Design the turning body between waist and shoulder of a 50 kg robot arm; 30 a year.
- Datum: waist axis at the lower rim; x forward, y to the far side, z up.
- Waist reducer: seat facing down at z = 34, pilot 300 × 50 mm, 12 M12 on 326 mm.
- Waist motor: upright at radius 135 mm, 110° from x; face z = 166, pilot 114.3 mm, four M12 on 200 mm. Its 70 mm pinion reaches 79 mm down and must be kept in grease.
- Shoulder axis: x = 230, z = 390. Reducer seat at y = 0, pilot 300 × 60 mm, 24 M10 on 330 mm; motor face at y = 100, same pattern as the waist motor.
- A fixed 70 mm cable tube rises through the middle to z = 156, with a 90 mm lip seal.
- The lower arm swings beyond y = -40; stay below z = 220 there.
- Shoulder torque: 9,300 N m peak.
- End stop: 25 kN at radius 268 mm, z = 21.

Two large reducers at right angles, offset by 230 mm, call for a hollow body with thick seats. Grey iron, sand-cast round two cores, gives that in one piece and is stiff. A pattern pays at 30 a year.

A skirt of 236 mm radius and 12 mm wall surrounds the waist reducer under a platform about 24 mm thick. From it a box-shaped upright rises to the shoulder boss. It is 69 mm thick and cored, with walls of about 15 mm, so material lies where bending is greatest. A slanting strut ties the boss to the rear of the platform and leaves a window for cables.

The pinion runs in a 76 mm bore inside a boss with a 10 mm wall, which keeps its grease from the skirt. Behind the stop lug the skirt is 32 mm thick to spread the 25 kN.

At peak torque each shoulder screw carries 9,300/0.165/24 = 2.3 kN. The four seats are milled in four set-ups, and each has stock. Three are open. The shoulder boss overhangs the fourth, the waist motor's, by about 15 mm at one corner. There it is milled with an 80 mm cutter on an arbor at most 45 mm thick, and the nearest screw hole is drilled and tapped with tools at most 20 mm thick; all must reach about 350 mm down beside the boss.

The model, in build123d:

```python
"""Turret."""

import functools
import math
from types import SimpleNamespace as Sizes
from build123d import *

PAD_Z = 240  # the milled seats that carry the arm, above the floor
TURRET_Z = 430  # lower rim of the turret above the floor; the model's own z starts there
SHOULDER_X, SHOULDER_Z = 230, 820
G1_8 = 9.73  # pipe thread, ISO 228
PITCH = {3: 0.5, 4: 0.7, 5: 0.8, 6: 1, 8: 1.25, G1_8: 0.907, 10: 1.5, 12: 1.75, 16: 2, 20: 2.5}
TAP_DRILL = {3: 2.5, 4: 3.3, 5: 4.2, 6: 5, 8: 6.8, G1_8: 8.8, 10: 8.5, 12: 10.2, 16: 14, 20: 17.5}
LEAD_IN = 0.6
STOCK = 4  # on the machined faces of castings
DRAFT = 1.5
MARK_D = 3.5  # a pair of witness marks across each axis of the arm lines up at its zero, within one turn of the encoder
BIG_SERVO = Sizes(side=180, flange=18, stator=140, brake=200, cap=270, cap_side=124, pilot=114.3, pilot_h=3, circle=200, m=12, shaft=35, shaft_l=79, key=(10, 3), plug=40)
WAIST_GEAR = Sizes(od=350, t=25, circle=326, n=12, m=12, body=300, back=50, out_d=270, out_z=44, out_circle=220, out_n=8, out_m=16, in_d=120, in_l=55, bore=80)
SHOULDER_GEAR = Sizes(od=355, t=25, circle=330, n=24, m=10, body=300, back=60, out_d=270, out_z=44, out_circle=190, out_n=12, out_m=16, in_d=55, in_l=76, bore=35)
FOOT_SEAT_Z = 180
GUIDE_D = 70
SKIRT_R, SKIRT_H, PLATFORM_R, PLATFORM_H, TURRET_WALL = 236, 92, 246, 172, 12
WAIST_SEAT_Z = PAD_Z + FOOT_SEAT_Z + WAIST_GEAR.out_z - TURRET_Z
LUG_BACKING_X = -204  # behind the stop's lug the skirt is 32 thick
WAIST_MODULE = 2.5
WAIST_TEETH = (82, 26)
WAIST_MOTOR_R, WAIST_MOTOR_ANGLE, WAIST_MOTOR_Z = WAIST_MODULE * sum(WAIST_TEETH) / 2, 110, 166
WAIST_PAD = 101
BOSS_R, BOSS_W, MOTOR_Y = 188, 58, 100  # shoulder boss; flange face of the shoulder motor
BOSS_PADS = [(52, 26, 9, 96), (30, 50, 3, 48)]  # a rib and a pad on its rim: angle, width, height, length
TURRET_PORTS, SHOULDER_OUTLET = [(-100, -80), (40, -125)], (0, 104)  # grease in and out of the waist, and out of the shoulder
PINION_ROOM, PINION_WALL = (76, 84), 10  # its bore and depth, and the boss that keeps it closed toward the skirt
TURRET_CLIP = Sizes(at=(-33, -195, PLATFORM_H - 5), spot=20, out=67, bore=42, wide=16)  # holds the harness where it leaves the platform
X, Y, Z = Vector(1, 0, 0), Vector(0, 1, 0), Vector(0, 0, 1)
HERE = Location()


def at(origin, z=Z, x=None):
    """A place with its z along z, and its x along x."""
    return Plane(origin, x_dir=x or (Y if abs(Vector(z).X) > 0.9 else X), z_dir=z).location


SIDE = at((0, 0, 0), -Y)  # sketches in x and z; their z points to the near side
FRONT = at((0, 0, 0), X)  # sketches in y and z


def polar(r, angle):
    return r * math.cos(math.radians(angle)), r * math.sin(math.radians(angle))


def ring(d, n, start=None):
    """n points on a circle, half a step off the x axis unless start says otherwise."""
    return [polar(d / 2, (180 / n if start is None else start) + 360 * k / n) for k in range(n)]


def shape(*corners):
    """A sketch through corners (x, y) or (x, y, radius)."""
    runs = []
    for k, corner in enumerate(corners):
        here = Vector(corner[:2])
        a, b = ((Vector(corners[(k + step) % len(corners)][:2]) - here).normalized() for step in (-1, 1))
        half, r = math.radians(a.get_angle(b)) / 2, corner[2] if len(corner) > 2 else 0
        runs.append([here + a * (r / math.tan(half)), here + (a + b).normalized() * (r / math.sin(half) - r), here + b * (r / math.tan(half))] if r else [here])
    edges = []
    for run, after in zip(runs, runs[1:] + runs[:1]):
        edges += [Edge.make_three_point_arc(*run)] if run[1:] else []
        if (after[0] - run[-1]).length > 1e-6:
            edges.append(Edge.make_line(run[-1], after[0]))
    return upward(edges)


def upward(edges):
    face = Face(Wire(edges))
    return face if face.normal_at().Z > 0 else -face


def box(x0, x1, y0, y1, r=0):
    return shape((x0, y0, r), (x1, y0, r), (x1, y1, r), (x0, y1, r))


def disc(d, x=0, y=0):
    return Face(Wire.make_circle(d / 2, Plane((x, y, 0))))


def slab(sketch, z0, z1):
    return Solid.extrude(sketch.moved(Pos(0, 0, z0)), (0, 0, z1 - z0))


def rod(d, z0, z1, x=0, y=0):
    return slab(disc(d, x, y), min(z0, z1), max(z0, z1))


def spun(*profile):
    """Corners (radius, z) or (radius, z, blend), revolved about z."""
    return Solid.revolve(shape(*profile).moved(SIDE), 360, Axis.Z)


def drafted(sketch, parting, *ends, edge=0, draft=DRAFT):
    """A sketch on the parting, drawn out to one end or to both, with draft and a rounded edge."""
    halves = []
    for end in ends:
        half = Solid.extrude_taper(sketch, (0, 0, abs(end - parting)), draft)
        if edge:
            half = half.fillet(edge, max(half.faces(), key=lambda face: abs(face.center().Z)).edges())
        halves.append((half if (half.center().Z > 0) == (end > parting) else half.mirror(Plane.XY)).moved(Pos(0, 0, parting)))
    return halves[0].fuse(*halves[1:]) if halves[1:] else halves[0]


def roof(reach, high=30, draft=1):
    """Gives draft to a flat face at z = 0 that the parting crosses along x."""
    fall = reach * math.tan(math.radians(draft))
    return slab(shape((-reach, -fall), (0, 0), (reach, -fall), (reach, high), (-reach, high)), -reach, reach).moved(FRONT)


def seat(d, depth, above=0):
    """A bore with a lead-in."""
    return spun((0, -depth), (d / 2, -depth), (d / 2, -LEAD_IN), (d / 2 + LEAD_IN, 0), *([(d / 2 + LEAD_IN, above)] if above else []), (0, above))


def drilled(points, d, depth):
    """Blind holes that end in the drill's point."""
    return [spun((0, 0), (0, -depth - 0.3 * d), (d / 2, -depth), (d / 2, 0)).moved(Pos(*p)) for p in points]


def tapped(points, m, depth):
    """Blind threads, drilled three pitches deeper."""
    r, end = TAP_DRILL[m] / 2, -depth - 3 * PITCH[m]
    hole = spun((0, 0), (0, end - 0.6 * r), (r, end), (r, -depth), (m / 2, -depth), (m / 2, 0))
    return [hole.moved(Pos(*p)) for p in points]


def greased(points, depth):
    """Ports for M6 grease nipples, on a spot face at z = 0."""
    hole = spun((0, -depth), (TAP_DRILL[6] / 2, -depth), (TAP_DRILL[6] / 2, -8), (3, -8), (3, 0), (7, 0), (7, 6), (0, 6))
    return [hole.moved(Pos(*p)) for p in points]


def earth_point(spot=0):
    """An M6 thread for an earth wire; on a raw face, under a spot face."""
    return tapped([(0, 0)], 6, 11) + ([rod(spot, 0, 4)] if spot else [])


def witness(place):
    return drilled([(0, 0)], MARK_D, 6)[0].moved(place * Pos(0, 0, 3))


def outward(r, angle, z):
    """A place on a cylinder about z, facing out."""
    return at((*polar(r, angle), z), (*polar(1, angle), 0), Z)


def cut(place, *tools):
    add([tool.moved(place) for tool in tools], mode=Mode.SUBTRACT)


def join(place, *solids):
    add([solid.moved(place) for solid in solids])


def reducer_seat(gear, thread, skim=STOCK + 4):
    """Face, pilot bore and threads that take a reducer's flange."""
    return [rod(gear.od + 4, 0, skim), seat(gear.body, gear.back + 2), *tapped(ring(gear.circle, gear.n), gear.m, thread)]


def servo_seat(servo, depth, thread, skim=STOCK + 4):
    half = servo.side / 2 + 2
    return [slab(box(-half, half, -half, half, 16), 0, skim), seat(servo.pilot, depth), *tapped(ring(servo.circle, 4), servo.m, thread)]


WAIST_MARK = 45
BOSS_Z = SHOULDER_Z - TURRET_Z
WAIST_SEAT = at((0, 0, WAIST_SEAT_Z), -Z)
WAIST_MOTOR_SEAT = Rot(0, 0, WAIST_MOTOR_ANGLE) * Pos(WAIST_MOTOR_R, 0, WAIST_MOTOR_Z)
TURRET_PORT_SEAT = at((0, 0, PLATFORM_H - 3))
TURRET_CLIP_SEAT = at(TURRET_CLIP.at)
SHOULDER_SEAT = at((SHOULDER_X, 0, BOSS_Z), -Y)
SHOULDER_MOTOR_SEAT = at((SHOULDER_X, MOTOR_Y, BOSS_Z), Y)
TURRET_EARTH = at((SHOULDER_X, MOTOR_Y, BOSS_Z + 108), Y, -X)


@functools.cache
def turret_body():
    with BuildPart() as turret:
        add(spun((0, 0), (SKIRT_R, 0), (SKIRT_R, SKIRT_H, 10), (PLATFORM_R, SKIRT_H + 12, 12), (PLATFORM_R, PLATFORM_H + 1, 26), (0, PLATFORM_H + 1)))
        cut(at((0, 0, PLATFORM_H)), roof(300))
        join(SHOULDER_SEAT, spun((0, STOCK), (BOSS_R - 0.2, STOCK), (BOSS_R, 0), (BOSS_R - 2, -BOSS_W - 14, 16), (136, -MOTOR_Y + 12, 10), (132, -MOTOR_Y - STOCK, 4), (0, -MOTOR_Y - STOCK)))
        join(SIDE, drafted(shape((90, 118, 10), (322, 132, 14), (330, 196, 30), (402, 262, 14), (350, BOSS_Z, 10), (90, BOSS_Z, 10)), 0, 3, -66, edge=2))  # upright
        for angle, wide, high, long in BOSS_PADS:
            join(SHOULDER_SEAT * Rot(0, 0, angle), drafted(box(120, BOSS_R + high, -wide / 2, wide / 2, 5), 0, -long, edge=2))
        join(SIDE, drafted(shape((110, 116, 10), (300, 128, 12), (303, 195, 14), (110, 199, 24)), 0, 72, -135, edge=10))  # its root
        join(SIDE, drafted(shape((-218, 150, 5), (-150, 150, 5), (125, 470, 5), (92, 512, 5)), 0, 14, -6, edge=4))  # strut over the cable window
        join(SIDE, drafted(shape((-282, 2, 8), (-228, 4, 3), (-228, 80, 3), (-282, 50, 14)), 0, 16, -16, edge=5))  # lug for the waist stop
    return turret.part


def turret_room():
    inner, hub, top = SKIRT_R - TURRET_WALL, WAIST_GEAR.od / 2 + 4, PLATFORM_H - 24
    pilot, step = WAIST_GEAR.body / 2 - STOCK, WAIST_SEAT_Z + WAIST_GEAR.back
    with BuildPart() as room:
        add(spun((0, -5), (inner, -5), (inner, top, 12), (hub - 10, top, 12), (hub - 10, step, 10), (hub, step - 14, 10), (hub, WAIST_SEAT_Z - STOCK), (pilot, WAIST_SEAT_Z - STOCK), (pilot, top - 10, 12), (0, top - 10)))
        join(SIDE, slab(shape((178, 136, 6), (288, 143, 8), (290, 182, 8), (124, 185, 8), (124, 158, 8), (178, 158, 6)), -121, 58))  # the upright and its root are hollow
        join(SIDE, slab(shape((104, 172, 8), (306, 150, 8), (316, 203, 20), (364, 247, 5), (353, 257, 5), (290, 217, 60), (230, 207, 60), (165, 220, 60), (118, 248, 6), (104, 248, 6)), -52, -13))
        cut(HERE, slab(box(-SKIRT_R, LUG_BACKING_X, -SKIRT_R, SKIRT_R), -10, SKIRT_H))
        cut(WAIST_MOTOR_SEAT, *[rod(24, -36, -20, x, y) for x, y in ring(BIG_SERVO.circle, 4) if x < 0])  # bosses keep two motor screws out of the grease
        boss = rod(PINION_ROOM[0] + 2 * PINION_WALL, -PINION_ROOM[1] - PINION_WALL, 0).moved(WAIST_MOTOR_SEAT)
        cut(HERE, boss - rod(2 * hub - 40, 0, PLATFORM_H))
    return room.part


def shoulder_room():
    pilot, small = SHOULDER_GEAR.body / 2 - STOCK, BIG_SERVO.pilot / 2 - STOCK
    return spun((0, 35), (pilot - 2, 35), (pilot, 0), (pilot - 2, 2 - SHOULDER_GEAR.back), (110, 2 - SHOULDER_GEAR.back, 5), (small + 20, 20 - MOTOR_Y, 5), (small, 20 - MOTOR_Y), (small - 2, -MOTOR_Y - 35), (0, -MOTOR_Y - 35)).moved(SHOULDER_SEAT)


with BuildPart() as turret:
    add(turret_body())
    cut(HERE, turret_room(), shoulder_room())
    cut(WAIST_SEAT, *reducer_seat(WAIST_GEAR, 28, STOCK))
    cut(WAIST_SEAT, rod(WAIST_GEAR.od + 12, 0, STOCK))
    cut(at((0, 0, PLATFORM_H - 34), -Z), seat(90, 12), rod(GUIDE_D + 6, -40, 0))  # lip seal round the cable tube
    cut(WAIST_MOTOR_SEAT, slab(box(-WAIST_PAD, 2 * WAIST_PAD, -WAIST_PAD, WAIST_PAD, 40), 0, 10), *servo_seat(BIG_SERVO, 5, 22), rod(PINION_ROOM[0], -PINION_ROOM[1], 0))
    cut(SHOULDER_SEAT, *reducer_seat(SHOULDER_GEAR, 24), rod(2 * BOSS_R + 4, 0, 16))
    cut(SHOULDER_MOTOR_SEAT, rod(290, 0, 10), *servo_seat(BIG_SERVO, 24, 22), *greased([SHOULDER_OUTLET], 40))
    cut(TURRET_PORT_SEAT, *greased(TURRET_PORTS, 36))
    cut(TURRET_EARTH, *earth_point())
    cut(TURRET_CLIP_SEAT, rod(TURRET_CLIP.spot, 0, 6), *tapped([(0, 0)], 6, 11))
    cut(HERE, witness(outward(SKIRT_R, WAIST_MARK, 12)), witness(SHOULDER_SEAT * outward(BOSS_R, 0, -12)))

result = turret.part
```
